We need the uprights of a tower that carries a two-link boom: two per tower, 12 a year.

Heights are from the post's foot, which stands on a beam 150 mm deep from front to back. Each post carries two link pivots, 85 mm ahead of its front face, at 1,275 and 1,695 mm. Each pivot sits between two fork plates 100 mm apart, which lap the post's sides; their bases are 150 mm high and centred on the pivots.

When the boom stalls, the upper pivot pulls forward and the lower one pushes back, with up to 98 kN each. A sloping brace holds the post at about 1,010 mm.

A small box hangs on the front face of one post by two M8 screws, on the centre line at 440 and 620 mm.

The fork plates set the width at 100 mm: they then lie flat on the post's sides and need no packing. Depth is free up to the beam's 150 mm, and all of it is useful, since the links bend the post from front to back.

I use S355 hollow section, 100 × 150 × 8 mm. The stalled boom gives 98 kN × 0.42 m = 41 kNm between the pivots, or 289 MPa on 142,600 mm³. That is under yield, and normal lifting stays well below the stall.

The length is 1,770 mm, which ends level with the upper fork plates, so they are welded over their full height.

It is sawn square and drilled for the two M8 screws. Both posts get the holes, so there is only one part; on the other side the post is turned round and they stay empty. Then it is welded in and painted.

The part in CadQuery (millimetres):

```python
"""Tower post."""

import cadquery as cq

CORNER = 1.5  # outside radius, in walls
SQUARE, OBLONG = (100, 100, 6), (100, 150, 8)  # w, h, wall
TABLE_T = 25
TABLE_UNDER = 70
TABLE_TOP = TABLE_UNDER + TABLE_T
LINK_X = 375
POST_TOP = 1965
BASE_TOP = TABLE_TOP + SQUARE[1]
JUNCTION_X = 410
JUNCTION_Z = 725
JUNCTION_SCREWS = ((-35, -90), (-35, 90))

POST_HOLES = [(JUNCTION_X + x - LINK_X, JUNCTION_Z + z - BASE_TOP) for x, z in JUNCTION_SCREWS]
length = POST_TOP - BASE_TOP

w, h, wall = OBLONG
bore = (
    cq.Workplane("XY")
    .rect(w - 2 * wall, h - 2 * wall)
    .extrude(length)
    .edges("|Z")
    .fillet((CORNER - 1) * wall)
)
post = (
    cq.Workplane("XY")
    .rect(w, h)
    .extrude(length)
    .edges("|Z")
    .fillet(CORNER * wall)
    .cut(bore)
)
screw_holes = (
    cq.Workplane("XZ", origin=(0, -h / 2, 0))
    .pushPoints(POST_HOLES)
    .circle(8 / 2)
    .extrude(-wall)
)

result = post.cut(screw_holes)
```
